- Covers the coupling, the bearings and the end of a moving wedge on a motorised lift, and keeps fingers out.
- Datum: x from the centre line, z from the underside of the lift's base, y forward from the front wall.
- It stands on the base at z = 12, which is 100 mm wide there.
- It goes in from above between the front wall (y = 0) and a motor plate (y = 51). Both are already fixed.
- The motor plate's outline is 100 wide and 67 high, with R7 upper corners; the two should look like one housing.
- Inside, the wedge and its rails come out to y = 19.7. They reach z = 63.5 within x = ±27, and z = 57.5 out to x = ±40.5.
- M2.5 screws come up through the base at x = ±46.5, y = 18 and 44, and stand 5 mm above it.
- No load but handling; 150 a year.

It has to drop into a fixed 51 mm gap, so I make it 50.6 mm long. The 0.4 mm left over lies at the front wall, and the other end touches the motor plate and continues its 100 x 67 outline.

The piece is an arch of constant section. It can be milled from one end of an aluminium 6061-T6 block, outside and inside. The inner corners are R7.5, which suits a cutter stiff enough for the 50 mm depth. At 150 a year a mould or die would not pay.

The side walls are 6.5 mm thick because the M2.5 screws enter them from below: about 1.7 mm of metal remains on the thinner side of each thread. The threads are 6 mm deep for screws that reach 5. The roof carries nothing and is 2.5 mm, so its underside at z = 64.5 clears the wedge by 1 mm. At the sides the wedge has 3 mm.

CAD program (build123d, mm):

```python
"""Lift cover. x and z are the brief's, but y runs backward from the lift's middle: the front wall's face is at y = -75, the motor plate's at y = -126."""

from dataclasses import dataclass
from math import radians, tan
from build123d import *

Z = Vector(0, 0, 1)
PITCH = {2: 0.4, 2.5: 0.45, 3: 0.5, 4: 0.7, 5: 0.8, 6: 1}
CORE = {2: 1.6, 2.5: 2.05, 3: 2.5, 4: 3.3, 5: 4.2, 6: 5}
POINT = 0.5 / tan(radians(59))  # a drill point's length over its diameter
LIFT = 150
LIFT_BASE_T = 12
HOUSING_X = 50
HOUSING_Y = -126
HOUSING_TOP = 67
HOUSING_R = 7
HOOD_WALL, HOOD_ROOF, HOOD_R, HOOD_SCREWS = 6.5, 2.5, 7.5, (46.5, (-93, -119))  # side walls, roof, inner corners' radius, and the screws' x and y
HOOD_GAP = 0.4  # to the front wall: the cover is set down between it and the motor plate


def both(half):
    return -half, half


def section(points):
    """The half section through (diameter, z) points."""
    return Face(Wire.make_polygon([(d / 2, 0, z) for d, z in points]))


@dataclass(frozen=True)
class Holes:
    """Holes of one kind: their mouths, the way in, and the full diameter's depth."""
    name: str
    kind: str  # tap, drill, ream or bore
    d: float
    mouths: list
    into: Vector
    depth: float
    through: bool = True
    head: tuple = ()  # counterbore: diameter, depth
    sink: float = 0  # countersink's diameter

    @property
    def drilled(self):
        """The drill's diameter, and how deep its full diameter goes."""
        if self.kind == "tap":
            return CORE[self.d], self.depth + (0 if self.through else 1.5 * PITCH[self.d] + 0.1)
        if self.kind == "ream":
            return round(self.d - 0.2, 1), self.depth + (0 if self.through else 0.6)
        return self.d, self.depth

    def cutter(self):
        d, depth = self.drilled
        if self.head:
            mouth = [(self.head[0], 0), self.head, (self.d, self.head[1])]
        else:
            mouth = [(self.sink, 0), (self.d, (self.sink - self.d) / 2)] if self.sink else [(self.d, 0)]
        end = [(0, self.depth)]
        if not self.through and self.kind != "bore":
            end = [(d, self.depth), (d, depth)] * (d != self.d) + [(0, depth + POINT * d)]
        return Solid.revolve(section([(0, 0), *mouth, (self.d, self.depth), *end]), 360, Axis.Z)

    def seats(self, depth=None):
        """Where the screws' heads bear, or what stands so deep in the holes."""
        depth = (self.head[1] if self.head else 0) if depth is None else depth
        return [Plane(Vector(p) + self.into * depth, z_dir=-self.into).location for p in self.mouths]


def tapped(name, m, mouths, into, depth, through=False):
    return Holes(name, "tap", m, mouths, into, depth, through)


def table(*holes):
    return {h.name: h for h in holes}


def drill(holes):
    for h in holes.values():
        add([Plane(p, z_dir=h.into) * h.cutter() for p in h.mouths], mode=Mode.SUBTRACT)


def housing_outline(y, half, bottom, top, r):
    """The drive housing's section at y, with round shoulders."""
    with BuildSketch(Plane.XZ.offset(-y)) as outline:
        with Locations((0, bottom)):
            Rectangle(2 * half, top - bottom, align=(Align.CENTER, Align.MIN))
        fillet(outline.vertices().group_by(Axis.Y)[-1], r)
    return outline.sketch


HOOD_HOLES = table(tapped("base", 2.5, [(x, y, LIFT_BASE_T) for x in both(HOOD_SCREWS[0]) for y in HOOD_SCREWS[1]], Z, 6))

with BuildPart() as cover:
    extrude(housing_outline(-LIFT / 2 - HOOD_GAP, HOUSING_X, LIFT_BASE_T, HOUSING_TOP, HOUSING_R), -HOUSING_Y - LIFT / 2 - HOOD_GAP)
    extrude(housing_outline(-LIFT / 2, HOUSING_X - HOOD_WALL, 0, HOUSING_TOP - HOOD_ROOF, HOOD_R), LIFT, mode=Mode.SUBTRACT)
    drill(HOOD_HOLES)

result = cover.part
```
